Where a front suspension arm leaves the mower's body, water must stay out while the arm swings. Heights are from the axle, distances outward from the machine's centre line.

The body ends in a rectangular collar, 35 mm wide, from height -13.7 to 18.5, with rounded corners. Its end is at 69 mm. The arm, 26 mm wide and from height -8 to 8, passes through it; beyond it the arm's top rises to 13 between 72 and 77 mm. The arm's underside is hollow as far as 77.5 mm, where a cable slot 11 mm wide runs on; a rubber grommet fills the slot flush from 77.5 to 80.5 mm. The arm pivots at 14 mm, height 0, and swings 3° down and 5° up, or 7.5° in a hard landing. A clamp on the arm starts at 81 mm, and a steel bracket hangs 25 mm above the axle.

Hose jets, mud and sun; the joint moves all the time the mower drives. We need 200,000 a year, two per machine.

At the arm's grip, 64 mm from the pivot, the swing is 3 mm down, 6 mm up and 8 mm in a hard landing. Only about 9 mm lies between the collar's end and that grip. A straight sleeve would have to stretch, so the boot has a fold: it swells by 1 mm, then draws in by 1.5 mm, before it tapers to the arm.

It is moulded in EPDM, soft enough for the folds to strip out of the cavity. The wall is 2.2 mm on the body's collar, where 4.5 mm of overlap is bonded, and thins to 1.3 mm toward the arm, where it has to give.

The lip follows the arm's section and is 0.5 mm smaller on every side, so it grips before it is bonded. It ends at 80 mm, 1 mm short of the clamp.

The part in build123d (millimetres):

```python
"""Arm boot. Y points up from the axle, Z outward from the machine's centre line."""

from functools import cache
from math import atan2, copysign, cos, tan
from build123d import *

ARM_WIDTH = 26
ARM_DEPTH = 16
ARM_WINDOW = -11.2, 16  # foot and top of the body's window for an arm, from the axle
ARM_NECK = 13


def rect(x0, x1, y0, y1, radius=0):
    return [(x1, y0, radius), (x1, y1, radius), (x0, y1, radius), (x0, y0, radius)]


def edges_of(corners, by=0.0, z=0.0):
    """Lines and corner arcs of an outline that is grown by `by`."""
    p = [Vector(c[0], c[1], z) for c in corners]
    hand = copysign(1, sum(a.cross(b).Z for a, b in zip(p, p[1:] + p[:1])))
    bends = []
    for k, corner in enumerate(corners):
        come, go = (p[k] - p[k - 1]).normalized(), (p[(k + 1) % len(p)] - p[k]).normalized()
        turn = atan2(come.cross(go).Z, come.dot(go))
        out = Vector(come.Y + go.Y, -come.X - go.X).normalized() * hand
        tip = p[k] + out * (by / cos(turn / 2))
        radius = max(corner[2] + by * copysign(1, turn * hand), 0.3) if len(corner) > 2 and corner[2] else 0
        run = radius * abs(tan(turn / 2))
        bends.append((tip - come * run, tip - out * copysign(radius / cos(turn / 2) - radius, turn * hand), tip + go * run, radius))
    edges = []
    for (start, middle, end, radius), following in zip(bends, bends[1:] + bends[:1]):
        edges += [Edge.make_three_point_arc(start, middle, end)] if radius else []
        edges.append(Edge.make_line(end, following[0]))
    return edges


@cache
def make_arm_boot():
    """Thick where it is bonded to the body, thin where it gives to the arm's swing."""
    collar, beam = rect(-17.4, 17.4, ARM_WINDOW[0] - 2.4, ARM_WINDOW[1] + 2.4, 5.4), rect(-ARM_WIDTH / 2, ARM_WIDTH / 2, -ARM_DEPTH / 2, ARM_NECK, 1.1)
    folds = [(collar, 64.5, 0, 2.2), (collar, 69.2, 0, 2.2), (collar, 71, 1, 2.2), (collar, 72.8, -1.5, 2.2), (collar, 74.6, 0, 1.8), (beam, 77.6, -0.5, 1.3), (beam, 80, -0.5, 1.3)]
    sleeve = lambda outer: Solid.make_loft([Wire(edges_of(outline, swell + outer * wall, y + outer * 0.7 * wall * (74 < y < 78))) for outline, y, swell, wall in folds], ruled=True)
    with BuildPart() as boot:
        add(sleeve(1) - sleeve(0))
    return boot.part


result = make_arm_boot()
```
